- Event rules want a combat robot's power link within reach of a bare hand, but not standing proud of the armour. This piece sinks it into the rear wall.
- Datum: the wall's inner face, at the link's centre line.
- Wall: 5 mm thick, and may be cut and drilled as needed.
- Link: a grip of 15.5 x 8 mm, 20 mm long from the socket's face. Finger and thumb need about 15 mm on each side.
- Socket: fixed from its front through two M3 threads 25 mm apart; it reaches 20 mm behind its face.
- Room inside: frame rails 17 mm above and 27 mm below the centre; a crossbar 43 mm in from the wall.
- Load: a quick pull by hand, and knocks on the wall.
- Make one a year.

The link must end inside the wall's outer face. With the socket's face 16 mm behind the wall, the 20 mm grip reaches 4 mm into the 5 mm wall and stops 1 mm short of the outside.

The opening is 48 x 26 mm, which gives 16 mm for a finger on each side of the grip. Walls of 2.5 mm make the cup 31 mm high, so it clears the upper rail by 1.5 mm. The socket ends 36 mm in, 7 mm before the crossbar.

A deep cup with ears and a pierced floor suits nylon powder printing: it needs no mould, and nylon insulates around the contacts.

The floor has a 17 x 9.5 mm window for the link and two holes for the socket's screws. Two ears, 3 mm thick, take M4 screws 66 mm apart, outside the opening. They lie behind the wall, so pulling the link presses them against it.

CAD program (FreeCAD, mm):

```python
"""Link well. A cup behind the rear wall's window; the link's socket is screwed behind its floor."""

import FreeCAD as App
import Part
from FreeCAD import Vector

CLEAR = {2: 2.4, 3: 3.4, 4: 4.5, 5: 5.5, 6: 6.6}  # ISO 273 medium
WINDOW_R = 1.6
SOCKET_SCREWS = 25
SOCKET_WINDOW = (17, 9.5)
WELL, WELL_R, WELL_WALL, WELL_DEPTH, WELL_EAR, WELL_SCREWS = (48, 26), 6, 2.5, 16, (14, 3), 66  # sinks the link behind the armour, with room for a finger on each side


def rounded_box(length, width, radius, depth):
    """A box with rounded upright edges, centred on the origin, from z = 0 down."""
    box = Part.makeBox(length, width, depth, Vector(-length / 2, -width / 2, -depth))
    upright = [e for e in box.Edges if e.BoundBox.ZLength > depth / 2]
    return box.makeFillet(radius, upright)


def slot(spacing, width, depth):
    """A slot along x, centred on the origin, from z = 0 down."""
    x, r, z = spacing / 2, width / 2, -depth
    wire = Part.Wire([
        Part.LineSegment(Vector(-x, -r, z), Vector(x, -r, z)).toShape(),
        Part.Arc(Vector(x, -r, z), Vector(x + r, 0, z), Vector(x, r, z)).toShape(),
        Part.LineSegment(Vector(x, r, z), Vector(-x, r, z)).toShape(),
        Part.Arc(Vector(-x, r, z), Vector(-x - r, 0, z), Vector(-x, -r, z)).toShape(),
    ])
    return Part.Face(wire).extrude(Vector(0, 0, depth))


part = rounded_box(WELL[0] + 2 * WELL_WALL, WELL[1] + 2 * WELL_WALL, WELL_R + WELL_WALL, WELL_DEPTH)
part = part.fuse(slot(WELL_SCREWS, *WELL_EAR)).removeSplitter()
part = part.cut(rounded_box(*WELL, WELL_R, WELL_DEPTH - WELL_WALL))
part = part.cut(rounded_box(*SOCKET_WINDOW, WINDOW_R, WELL_DEPTH))
for span, size in ((WELL_SCREWS, CLEAR[4]), (SOCKET_SCREWS, CLEAR[3])):
    for x in (-span / 2, span / 2):
        part = part.cut(Part.makeCylinder(size / 2, WELL_DEPTH, Vector(x, 0, -WELL_DEPTH)))

result = part.removeSplitter()
Part.show(result)
```
